A clamp cylinder hangs by two aluminium ears on a fixture's 12 mm d9 pin and rocks 15 degrees each way with every stroke. Each ear needs a bush, which makes 8,000 a year.

Measure from the ear's outer face. A counterbore 17 mm across goes in 2 mm, then a 15.00 mm bore with a 0.3 mm chamfer runs through to the slot at 10.25 mm. A steel lug turns in that slot, and the bush must not touch it or creep toward it. Nothing may stand out of the outer face.

One bush bears up to 1,660 N. Nobody will grease it, and there is weld dust about. Pressed in with 0.035 mm of interference, the bore closes by about 0.02 mm.

The motion is slow, the load is fairly high and there is no greasing. That suits an oil-filled sintered steel bush, pressed and sized from powder, which costs little at 8,000 a year.

A flange 16.6 mm across and 1.5 mm thick stops the bush on the counterbore's floor, so it can't creep into the slot. The flange lies 0.5 mm below the ear's face. The whole bush is 9.5 mm long and ends 0.25 mm short of the slot, clear of the lug.

Between the end chamfers the pressure on the pin is 1,660/(12 × 8.9) = 15.5 MPa.

Outside it measures 15.035 mm for the press fit. The bore is made 12.02 mm and closes to 12.00 mm. Small chamfers at the plain end lead it into the ear.

CAD program (CadQuery, mm):

```python
"""Pivot bush. z = 0 is its plain end, 10 mm in from the ear's outer face, and z points out of the ear."""

import cadquery as cq

PIN_D = 12
PIVOT_BUSH_D, PIVOT_BUSH_L, PIVOT_PRESS, PIVOT_CLOSING = 15, 9.5, 0.035, 0.02
PIVOT_FLANGE_D = 16.6
PIVOT_FLANGE_T = 1.5


def half_section(*corners):
    """The half section of a round piece, from (diameter, z) corners."""
    return cq.Workplane("XZ").polyline([(d / 2, z) for d, z in corners]).close()


def bush_section(bore, outside, length, flange=None):
    """Its chamfers end in a land, so that the punches have no feather edge. flange: diameter and thickness, at the top."""
    edge, land = 0.3, 0.15
    end = [(bore, edge), (bore + 2 * land, edge), (bore + 2 * (land + edge), 0),
           (outside - 2 * (land + edge), 0), (outside - 2 * land, edge), (outside, edge)]
    top = [*end[:3], (flange[0], 0), flange, (outside, flange[1])] if flange else end
    return half_section(*end, *[(d, length - z) for d, z in top[::-1]])


bush = bush_section(
    PIN_D + PIVOT_CLOSING, PIVOT_BUSH_D + PIVOT_PRESS, PIVOT_BUSH_L, (PIVOT_FLANGE_D, PIVOT_FLANGE_T)
).revolve(360, (0, 0, 0), (0, 1, 0))

result = bush
```
